At each side of a welded machine cabinet, a member ties the front and rear posts together at the bottom. The datum is the posts' lower end.

- The posts' facing sides are 860 apart and 50 wide; the member starts at the datum and is joined to both all round, so that no moisture gets in.
- Room: 56 wide, from the cabinet's outer face to the edge of the floor sheet. A switch plate begins 350 above the datum. A foot plate, welded under each post after the member is in, reaches 10 under the member's end.
- Load: a gantry on top brakes front to back with 290 N while a person pushes the machine with 200 N. Shared by two sides and four posts, this is 122.5 N a post. It acts halfway up to the upper side rail, 335 above the member's middle, and at the foot on the floor, 130 below it, and so puts 57 N m into each end of the member, in the upright plane.
- The frame is painted and stands in a workshop.
- Quantity: 40 a year.

The ends are loaded in bending in the upright plane, so the section stands on edge: rectangular tube, 80 high and 50 wide, with a 3 mm wall. The width matches the post's face and stays inside the 56 available.

57 N m on a section modulus of 15,900 mm³ is 3.6 N/mm². What counts is how far the ends turn: 57,000 x 860 / (6 x 205,000 x 636,000) = 0.00006 rad, so the posts stay practically upright under this load.

It is S235 tube, sawn square to 860 mm and welded between the posts. The seams on the underside are ground flush, so that the foot plates lie flat. Welding all round closes both ends, and the trapped air would blow through the last seam. A 4.5 mm hole in the middle of the underside lets it out, where drips and chips do not collect. Left open, the hole would let damp air in, so a plastic plug for a 4.5 mm hole is pressed into it once the frame is painted and dry.

The part in CadQuery (millimetres):

```python
"""Low side rail. The origin is the middle of the tube; the posts' lower end is at z = -40."""

import cadquery as cq

CAB_Y = 510
TUBE_A = 50
TUBE_B = 80
TUBE_WALL = 3
OPEN_Y = CAB_Y - TUBE_B


# Rectangular hollow section
rail = (
    cq.Workplane("XZ")
    .rect(TUBE_A, TUBE_B)
    .extrude(OPEN_Y, both=True)
    .edges("|Y")
    .fillet(TUBE_WALL)
)
bore = (
    cq.Workplane("XZ")
    .rect(TUBE_A - 2 * TUBE_WALL, TUBE_B - 2 * TUBE_WALL)
    .extrude(OPEN_Y, both=True)
)
rail = rail.cut(bore)

# Lets the air out of a tube as its last seam is welded
vent = (
    cq.Workplane("XY", origin=(0, 0, -TUBE_B / 2))
    .circle(4.5 / 2)
    .extrude(2 * TUBE_WALL)
)
rail = rail.cut(vent)  # plugged once the frame is painted

result = rail
```
